Staff push, pull and sometimes lean on each end of a 200 kg cart, so its flat end face, 525 mm wide and 75 mm high, needs a handle for two hands with at least 30 mm of finger room. Measured from the middle of that face's lower edge, M8 bolts with 40 mm square washers are available at x = ±131, 40 mm up; the handle must also carry two wall rollers, 68 mm in diameter and 16 mm high with a 12.6 mm bore, turning about vertical axes at x = ±250, 86 mm out, level with the lower edge and each held from below by a 5.5 mm screw and an 18 mm washer, under a recessed hub whose lower end is 5 mm above that edge. The load is 200 N along the cart or 400 N downwards, possibly on one hand's grip, indoors, and 6,000 handles are needed a year.

Rollers, grips and bolt seats all fit in one polypropylene shell, moulded with 3 mm walls and cored from below.

It reaches 106 mm out, so the rollers, at 120 mm, touch a wall first. Two openings leave grips 140 mm long with 36 mm behind them. Each grip is an inverted channel 22 mm wide and 26 mm high, with cross ribs and shallow flutes for the hand. 400 N at its middle gives at most 400 x 140 / 4 = 14 N·m, about 21 MPa at a flute, against a yield of about 30.

The same load acts 94 mm out and pulls on the bolts: 400 x 94 / 40 = 940 N, nearly all of it on one bolt when one grip is loaded. Ribs on both sides of each washer take this into the shell.

The roller pins are 12 mm bosses tied by ribs in six directions. A recess leaves 1.5 mm round each roller and 1 mm above it.

The model, in CadQuery:

```python
"""Handle."""

import cadquery as cq

WIDTH = 525
DECK = 75
WALL, RIB, DRAFT, SHOW_DRAFT = 3, 2, 0.5, 1
SEAT_X = 131
HANDLE_BOLT_Z = 40
BOLT_HOLE = 9
PLATE = 40
PLATE_RIB = (PLATE + WALL + 1) / 2
HANDLE_L, CROWN, NOSE_H, GRIP_X, GRIP_W, GRIP_IN, CLEFT_IN = 106, 56, 30, 138, 140, 47, 70
GRIP_T, GRIP_H, FLUTES, FLUTE_PITCH = 22, 26, 11, 12
GRIP_Y = GRIP_T / 2 + 1 - HANDLE_L
ROLLER_X, ROLLER_Y, ROLLER_D, ROLLER_H, ROLLER_PIN, ROLLER_SEAT = 250, 86, 68, 16, 12, 5
SIDES = (-1, 1)


def rect(w, l, at, turn=0):
    return cq.Sketch().push(at).rect(w, l, angle=turn)


def disc(d, at):
    return cq.Sketch().push(at).circle(d / 2)


def outline(corners, inset=0):
    """A polygon through (x, y) or (x, y, corner radius), counter-clockwise."""
    points = [cq.Vector(*c[:2]) for c in corners]
    face = cq.Face.makeFromWires(cq.Wire.makePolygon(points, close=True))
    for x, y, r in [c for c in corners if len(c) == 3]:
        corner = min(face.Vertices(), key=lambda v: (v.Center() - cq.Vector(x, y)).Length)
        face = face.fillet2D(r, [corner])
    wire = face.outerWire()
    return wire.offset2D(-inset, "intersection")[0] if inset else wire


def both_sides(half):
    return half + [(-c[0], *c[1:]) for c in reversed(half)]


def pad(sketch, z0, z1, draft=DRAFT):
    """Extrudes a sketch from z0 to z1, narrowing by the draft."""
    solid = cq.Workplane("XY").placeSketch(sketch).extrude(abs(z1 - z0), taper=draft)
    return (solid if z1 > z0 else solid.mirror("XY")).translate((0, 0, z0))


def across(sketch, width, x=(0,)):
    """Extrudes a side view (y, z) about each x."""
    solid = cq.Workplane("YZ", origin=(-width / 2, 0, 0)).placeSketch(sketch).extrude(width).val()
    return cq.Workplane("XY").pushPoints([(v, 0) for v in x]).eachpoint(lambda loc: solid.moved(loc))


def grip_section(t):
    half = GRIP_T / 2 - t
    corners = both_sides([(half, 0), (half - 0.5, GRIP_H - t, half - 1.5)])
    return outline([(GRIP_Y + c[0], *c[1:]) for c in corners])


def handle_form(t):
    """The handle as a solid, t inside its outer faces; its back lies at y = 0."""
    inner, outer, nose = GRIP_X - GRIP_W / 2, GRIP_X + GRIP_W / 2, -HANDLE_L
    plan = both_sides([(28, -CLEFT_IN, 5), (44, nose, 10), (inner, nose, 6), (inner, -GRIP_IN, 18), (outer, -GRIP_IN, 18), (outer, nose, 6), (WIDTH / 2, nose, 22), (WIDTH / 2, 10)])
    side = [(0, -5), (-t / 4, DECK), (-CROWN, DECK, 70), (nose - 10, NOSE_H - 8), (nose - 10, -5)]
    form = pad(cq.Sketch().face(outline(plan, t)), 0, DECK + 1, SHOW_DRAFT)
    form = form.intersect(across(cq.Sketch().face(outline(side, t)), 2 * WIDTH))
    if t == 0:
        walls = form.faces().filter(lambda f: 0.01 < f.normalAt().z < 0.03)
        form = walls.edges().filter(lambda e: min(v.Z for v in e.Vertices()) > 1).fillet(4)
    grips = across(cq.Sketch().face(grip_section(t)), GRIP_W + 20, [s * GRIP_X for s in SIDES])
    return form.union(grips)


ROLLERS = [(s * ROLLER_X, -ROLLER_Y) for s in SIDES]
HANDLE_BOLTS = [(s * SEAT_X, HANDLE_BOLT_Z) for s in SIDES]

flutes = [s * GRIP_X + (i - FLUTES // 2) * FLUTE_PITCH for s in SIDES for i in range(FLUTES)]
teeth = [(x, GRIP_Y) for x in flutes]
plate_ribs = [(s * SEAT_X + i * PLATE_RIB, -GRIP_IN / 2) for s in SIDES for i in SIDES]

# Roller pins tied six ways, and ribs beside the bolts
room = handle_form(WALL).cut(pad(disc(ROLLER_PIN + 0.8, ROLLERS), DECK - 15, ROLLER_SEAT))
for turn, run in [(0, 2 * ROLLER_Y), (60, ROLLER_Y + 9), (120, ROLLER_Y + 9)]:
    room = room.cut(pad(rect(WALL + 0.5, run, ROLLERS, turn), DECK - 2, ROLLER_H + 1))
room = room.cut(pad(rect(WALL, GRIP_IN, plate_ribs), DECK, -1))
room = room.cut(pad(rect(RIB + 0.5, GRIP_T, teeth), GRIP_H, -1))

flute = (
    rect(GRIP_T + 6, GRIP_H - 6, [(GRIP_Y, GRIP_H)])
    .reset()
    .face(grip_section(1), mode="s")
)
roller_room = pad(disc(ROLLER_D + 3, ROLLERS), 0, ROLLER_H + 1).cut(
    pad(disc(ROLLER_PIN + 4, ROLLERS), ROLLER_H + 1, 0)
)
bolt_holes = cq.Workplane("XZ").pushPoints(HANDLE_BOLTS).circle(BOLT_HOLE / 2).extrude(2 * WALL)

result = (
    handle_form(0)
    .cut(room)
    .union(pad(rect(48, 4, [(0, 1 - CLEFT_IN)]), 0, NOSE_H, SHOW_DRAFT))  # step in the cleft
    .cut(across(flute, 4, flutes))
    .union(pad(rect(RIB, GRIP_T - 2, teeth), 0, -3, 5))
    .cut(roller_room)
    .cut(pad(disc(4.6, ROLLERS), ROLLER_SEAT, 44))
    .cut(bolt_holes)
)
```
